Eleven rubber-covered leads drop through a hatch in a robot's deck, and its cut front edge would chafe them. Design the piece that holds them off that edge and takes their pull. Datum: deck's top face, centre plane, y rearward. The hatch spans x ±180 and starts at y -6; batteries are lifted through it from y 30 back, so stay ahead of that. Leads, by x and diameter: ±156 and ±150, 3 mm; ±75, 8 mm; ±31 and ±9, 4 mm; -50, 7 mm. They carry plugs, so they can't be threaded through holes. The deck has M5 threads at x ±100, y -19. An upright bulkhead, rear face at y -32, also needs its foot held here, by 3.5 mm tapping screws at x ±131, 26 mm up. Dry, with road vibration. Two a year.

Since the plugs are already on, each lead has to enter from the side. Every hole therefore opens to the rear edge through a throat 0.8 of the lead's diameter: the rubber squeezes through and then stays. The holes are 0.2 mm larger than the leads and sit at y 4, 10 mm behind the hatch's edge. So loose a hole would let its lead slide lengthwise, and by itself takes no pull. Each lead therefore gets two 2.5 mm cable ties, 22 in all: pulled tight right above and right below the plate, they can't pass the hole, and the plate takes the pull either way.

The plate is 336 x 44 x 9 mm. Its rear edge, at y 12, leaves 18 mm to the batteries' path. Two M5 screws hold it to the deck.

Two 12 mm square lugs rise from the front edge, with 2.7 mm pilot holes for the bulkhead's screws, so no separate brackets are needed.

Eleven slots of four widths, with lugs standing on the plate, suit a print in PA12. It is tough enough for screws that cut their own thread. The piece is painted.

CAD program (build123d, mm):

```python
"""Cable comb. Keeps the leads off the hatch's front edge: each is pressed in through a narrow throat, and cable ties above and below the plate take its pull. Its lugs hold the bulkhead's foot."""

import math
from build123d import *

SIDES = (1, -1)  # left, right
LEFT = (1, 0, 0)
BACK = (0, 1, 0)
FRONT = (0, -1, 0)
CLEAR = {3: 3.4, 4: 4.5, 5: 5.5, 6: 6.6, 8: 9}  # clearance holes, ISO 273 medium
TAPPER_PILOT = 2.7  # hole for a 3.5 thread-forming screw for plastics
DECK_Z, DECK_T = 340, 5  # height of the deck's underside over the floor, and its thickness
BULKHEAD_FOOT = (131, 371)
SMALL = 20
DECK_TOP = DECK_Z + DECK_T
POST_Y = (-22, 368, 603)
COMB_X, COMB_Y, COMB_T, COMB_LANE, COMB_SCREWS = 168, (POST_Y[0] - SMALL / 2, 12), 9, 4, [(-100, -19), (100, -19)]
COMB_LEADS = {  # x in the comb, diameter; and x and z of its run along the deck, outboard of the batteries' way up
    "left bumper out": (156, 3, 219, 372), "left bumper in": (150, 3, 214, 378), "left motor": (75, 8, 204, 390), "left brake": (31, 4, 192, 408), "left encoder": (9, 4, 186, 414),
    "right bumper out": (-156, 3, -219, 372), "right bumper in": (-150, 3, -214, 378), "right motor": (-75, 8, -206, 390), "scanner": (-50, 7, -197, 400), "right brake": (-31, 4, -190, 408), "right encoder": (-9, 4, -184, 414),
}


def seat(x, y, z, way, along=None):
    """A place whose z points the given way; along is its x."""
    return Location(Plane((x, y, z), x_dir=along or (BACK if way[0] else LEFT), z_dir=way))


def block(x0, x1, y0, y1, z0, z1):
    return Solid.make_box(abs(x1 - x0), abs(y1 - y0), abs(z1 - z0), Plane((min(x0, x1), min(y0, y1), min(z0, z1))))


def outline(corners):
    """A face from its corners (u, v) or (u, v, radius); two radii that would overlap share their side."""
    points = [Vector(*c[:2]) for c in corners]
    sides = [b - a for a, b in zip(points, points[1:] + points[:1])]
    turns = [math.radians(sides[i - 1].get_angle(side)) for i, side in enumerate(sides)]
    asked = [(c[2] if c[2:] else 0) * math.tan(turn / 2) for c, turn in zip(corners, turns)]
    room = [min(1, (side.length - 0.5) / (a + b)) if a + b else 1 for side, a, b in zip(sides, asked, asked[1:] + asked[:1])]
    legs = [leg * min(room[i - 1], room[i]) for i, leg in enumerate(asked)]
    enter = [p - sides[i - 1].normalized() * legs[i] for i, p in enumerate(points)]
    leave = [p + sides[i].normalized() * legs[i] for i, p in enumerate(points)]
    with BuildSketch() as sketch:
        with BuildLine():
            for i, leg in enumerate(legs):
                Line(leave[i - 1], enter[i])
                if leg > 1e-6:
                    TangentArc(enter[i], leave[i], tangent=sides[i - 1])
        make_face()
    face = sketch.face()
    return face if face.normal_at().Z > 0 else -face


def oblong(x0, x1, y0, y1, radius):
    return outline([(x0, y0, radius), (x1, y0, radius), (x1, y1, radius), (x0, y1, radius)])


def pair(at, pitch):
    return [(at[0] + s * pitch / 2, at[1]) for s in SIDES]


lugs = [seat(x, COMB_Y[0], z - DECK_TOP, FRONT) for x, z in pair((0, BULKHEAD_FOOT[1]), 2 * BULKHEAD_FOOT[0])]
with BuildPart() as comb:
    with BuildSketch():
        add(oblong(-COMB_X, COMB_X, *COMB_Y, 4))
        for x, d, *_ in COMB_LEADS.values():
            with Locations((x, COMB_LANE)):
                Circle(d / 2 + 0.1, mode=Mode.SUBTRACT)
                Rectangle(0.8 * d, 20, align=(Align.CENTER, Align.MIN), mode=Mode.SUBTRACT)
        with Locations(*COMB_SCREWS):
            Circle(CLEAR[5] / 2, mode=Mode.SUBTRACT)
    extrude(amount=COMB_T)
    for lug in lugs:
        x, y, z = lug.position
        add(block(x - 6, x + 6, y, y + 12, COMB_T, z + 6))
    with Locations(*lugs):
        Hole(TAPPER_PILOT / 2, 12)

result = comb.part
```
